- Rotating outer shell of a direct-drive motor: joins magnet ring, shaft and rotor.
- Datum: motor's mounting face, z along the axis.
- Magnet ring: 133.94 mm outside, z = 15 to 45, with its own steel yoke.
- Stator inside: windings reach z = 49 between radii 45 and 57. Air gap to the magnets: 0.7 mm.
- Fixed base below: 138 mm across, up to z = 3.
- Shaft: 44 mm flange facing up at z = 52, with a 14.03 mm pilot above it.
- Rotor's clamp plate: 48 mm wide, underside at z = 59. Four M5 screws on a 32 mm circle, at 45°, pass down into the flange.
- A 4 mm pin codes the rotor's hand: radius 20.5, at ±10° or ±159°.
- 25 N m peak, 3,750 rpm, about 500 N of thrust. Cooling air must pass along the axis.
- Keep within 146 mm diameter. Outdoors.
- 360 a year.

Magnets that run 0.7 mm from a stator need a seat true to the shaft, so I turn the bell from 6061 bar and cut magnet seat and shaft bore in one chucking. The ring brings its own steel yoke, so the bell can be aluminium.

The wall is 2 mm round the magnets, and 1.5 mm behind the shallow groove at z = 41 to 42.5. A step at z = 45 stops the ring as it is bonded in. The skirt ends at z = 6, 3 mm above the base. The roof's underside at z = 52 clears the windings by 3 mm.

In the middle the roof thickens to 7 mm, as a 48 mm pad for the clamp plate. The screws squeeze it between plate and shaft flange, so thrust doesn't bend the roof. Six curved vents leave webs about 10 mm wide; 25 N m at 47 mm radius is only 90 N on each.

All four pin holes are drilled, so one bell serves either hand, upright or inverted.

The part in CadQuery (millimetres):

```python
"""Motor bell."""

from math import cos, radians, sin
import cadquery as cq

CLEAR = {3: 3.4, 4: 4.5, 5: 5.5, 6: 6.6, 8: 9}
MOTOR_R = 69
BELL_BOTTOM = 6
BELL_TOP = 56
BELL_EDGE_R = 6
BELL_PAD_R = 24
BELL_PAD = 59
BELL_SEAM_Z, BELL_SEAM_WIDTH, BELL_SEAM_DEPTH = 41, 1.5, 0.5
BELL_BORE_R, BELL_STEP_R, BELL_STEP_Z, BELL_ROOF = 67, 64, 45, 52
BELL_VENT_R, BELL_VENT_WIDTH, BELL_VENT_SPAN = 47, 14, 30
SHAFT_PILOT_D = 14
HUB_SCREW_R = 16
BELL_LEAD_IN = 0.7
HAND_PIN_D, HAND_PIN_R, HAND_PIN_ANGLES = 4, 20.5, {1: 10, -1: 159}  # a pin in the bell takes only its own hand of rotor, right side up


def polar(r, angle):
    return r * cos(radians(angle)), r * sin(radians(angle))


def arc_slots(radius, width, span, count, z=0):
    inner, outer = radius - width / 2, radius + width / 2
    sketch = cq.Workplane("XY", origin=(0, 0, z))
    for i in range(count):
        middle = i * 360 / count
        start, end = middle - span / 2, middle + span / 2
        sketch = (
            sketch.moveTo(*polar(inner, start))
            .threePointArc(polar(inner, middle), polar(inner, end))
            .tangentArcPoint(polar(outer, end), relative=False)
            .threePointArc(polar(outer, middle), polar(outer, start))
            .tangentArcPoint(polar(inner, start), relative=False)
            .close()
        )
    return sketch


def hand_pin_spots():
    """Where a bell can take its pin: for either hand, on an upper or a lower motor."""
    return [polar(HAND_PIN_R, s * angle) for angle in HAND_PIN_ANGLES.values() for s in (1, -1)]


bore = SHAFT_PILOT_D / 2
bell = (
    cq.Workplane("XZ")
    .moveTo(BELL_BORE_R + 0.5, BELL_BOTTOM)
    .lineTo(MOTOR_R, BELL_BOTTOM)
    .lineTo(MOTOR_R, BELL_SEAM_Z)
    .lineTo(MOTOR_R - BELL_SEAM_DEPTH, BELL_SEAM_Z)
    .lineTo(MOTOR_R - BELL_SEAM_DEPTH, BELL_SEAM_Z + BELL_SEAM_WIDTH)
    .lineTo(MOTOR_R, BELL_SEAM_Z + BELL_SEAM_WIDTH)
    .lineTo(MOTOR_R, BELL_TOP - BELL_EDGE_R)
    .tangentArcPoint((MOTOR_R - BELL_EDGE_R, BELL_TOP), relative=False)
    .lineTo(BELL_PAD_R + BELL_PAD - BELL_TOP, BELL_TOP)
    .lineTo(BELL_PAD_R, BELL_PAD)
    .lineTo(bore, BELL_PAD)
    .lineTo(bore, BELL_ROOF + BELL_LEAD_IN)
    .lineTo(bore + BELL_LEAD_IN, BELL_ROOF)
    .lineTo(BELL_STEP_R, BELL_ROOF)
    .lineTo(BELL_STEP_R, BELL_STEP_Z)
    .lineTo(BELL_BORE_R, BELL_STEP_Z)
    .lineTo(BELL_BORE_R, BELL_BOTTOM + 0.5)
    .close()
    .revolve(360, (0, 0, 0), (0, 1, 0))
    .cut(arc_slots(BELL_VENT_R, BELL_VENT_WIDTH, BELL_VENT_SPAN, 6).extrude(BELL_PAD))
    .copyWorkplane(cq.Workplane("XY"))
    .polarArray(HUB_SCREW_R, 45, 360, 4)
    .circle(CLEAR[5] / 2)
    .cutBlind(BELL_PAD)
    .pushPoints(hand_pin_spots())
    .circle(HAND_PIN_D / 2)
    .cutBlind(BELL_PAD)
)

result = bell
```
